One side of a robot's wrist ends in a bought reducer whose open end must be closed oil-tight. Take the reducer's flange face as datum. The flange is 200 mm across. A 160 mm spigot with an O-ring stands 8 mm above it, and a 156 mm cap inside that reaches 10 mm. Sixteen M8 cap-screw heads, 13 mm across and 8 high, sit on a 182 mm circle. The flange also offers four M6 threads on a 178 mm circle, 14 mm deep and each midway between two of the heads. The oil expands when warm and there is no vent, so leave at least half a litre of room beyond the cap. The axis usually lies level, and the oil is filled and drained from outside. Make 60 a year.

The shape is round and the number small, so it is turned from 6061 bar, with the holes milled afterwards.

A 160 mm bore, 11 mm deep, slips over the spigot and squeezes its O-ring. Behind it a room of 150 mm reaches a depth of 48 mm, which gives π/4 × 15² × 3.7 = 650 cm³ for air and oil. Outside, the cover is 200 mm across at the foot and 70 mm high, slightly domed, with a 14 mm edge radius.

The reducer's screw heads would lift it, so sixteen notches of 18 mm, 10 mm deep, clear them. Four M6 × 50 screws are sunk deep into the wall and clamp 38 mm of it.

Two G1/8 plugs lie opposite each other, 58 mm from the centre. With the axis level one can be turned high for filling while the other drains. The oil must be measured in: filled up to the high plug, the room would keep less than 60 cm³ of air for it to expand into.

The model, in OpenSCAD:

```openscad
// A5 cover.

$fn = 96;
eps = 0.01;

BEND_COVER = [[100, 0], [100, 18], [98, 18], [98, 62, 14], [45, 70, 200], [0, 70]];  // radius, height
BEND_COVER_ROOM = [150, 48];  // diameter, height
BEND_COVER_SEAT = 38;
BEND_PLUG_R = 58;
BEND_PLUG_SEAT = 62;
BEND_NOTCH = [186, 18, 10];  // over the reducer's screws: circle, diameter, depth
G_EIGHTH = 9.73;
CLEARANCE = 6.6;  // M6
COUNTERBORE = 11;

// The reducer's case, which the cover fits over
body_d = 160;
length = 62;
flange_top = 54;
ROLL_SPIGOT = length - flange_top + 3;

BEND_COVER_TOP = 70;
BEND_COVER_INSIDE = [
    [BEND_COVER_ROOM[0] / 2, BEND_COVER_ROOM[1]],
    [BEND_COVER_ROOM[0] / 2, ROLL_SPIGOT],
    [body_d / 2, ROLL_SPIGOT],
    [body_d / 2, 1],
    [body_d / 2 + 1, 0]
];

function xy(p) = [p[0], p[1]];
function unit(v) = v / norm(v);

// Points of the arc that rounds corner p between a and b, counterclockwise.
function arc(a, p, b, r, steps = 24) =
    let (u = unit(a - p), v = unit(b - p),
         half = acos(u * v) / 2,
         centre = p + unit(u + v) * r / sin(half),
         start = p + u * r / tan(half) - centre,
         first = atan2(start[1], start[0]),
         sweep = 180 - 2 * half)
    [for (k = [0 : steps]) centre + r * [cos(first + sweep * k / steps), sin(first + sweep * k / steps)]];

// An outline through corners [u, v], or [u, v, radius] where one is rounded.
function outline(points) = [
    for (i = [0 : len(points) - 1])
        each len(points[i]) == 3
            ? arc(xy(points[i - 1]), xy(points[i]), xy(points[i + 1]), points[i][2])
            : [points[i]]
];

module circle_of(d, count, first = 0) {
    for (k = [0 : count - 1])
        rotate([0, 0, first + k * 360 / count])
            translate([d / 2, 0, 0])
                children();
}

// A round cutter between two levels.
module bore(d, from, to) {
    translate([0, 0, from])
        cylinder(d = d, h = to - from);
}

difference() {
    rotate_extrude($fn = 384)
        polygon(outline(concat(BEND_COVER, [[0, BEND_COVER_ROOM[1]]], BEND_COVER_INSIDE)));

    // cover bolts: head seats and clearance
    circle_of(178, 4, 45) {
        union() {
            bore(COUNTERBORE, BEND_COVER_SEAT, BEND_COVER_TOP + eps);
            bore(CLEARANCE, -eps, BEND_COVER_SEAT + eps);
        }
    }

    // notches
    circle_of(BEND_NOTCH[0], 16, 11.25)
        bore(BEND_NOTCH[1], -eps, BEND_NOTCH[2]);

    // grease plugs and their seats
    circle_of(2 * BEND_PLUG_R, 2, 20) {
        union() {
            bore(20, BEND_PLUG_SEAT, BEND_COVER_TOP + eps);
            bore(G_EIGHTH, BEND_COVER_ROOM[1] - eps, BEND_PLUG_SEAT + eps);
        }
    }
}
```
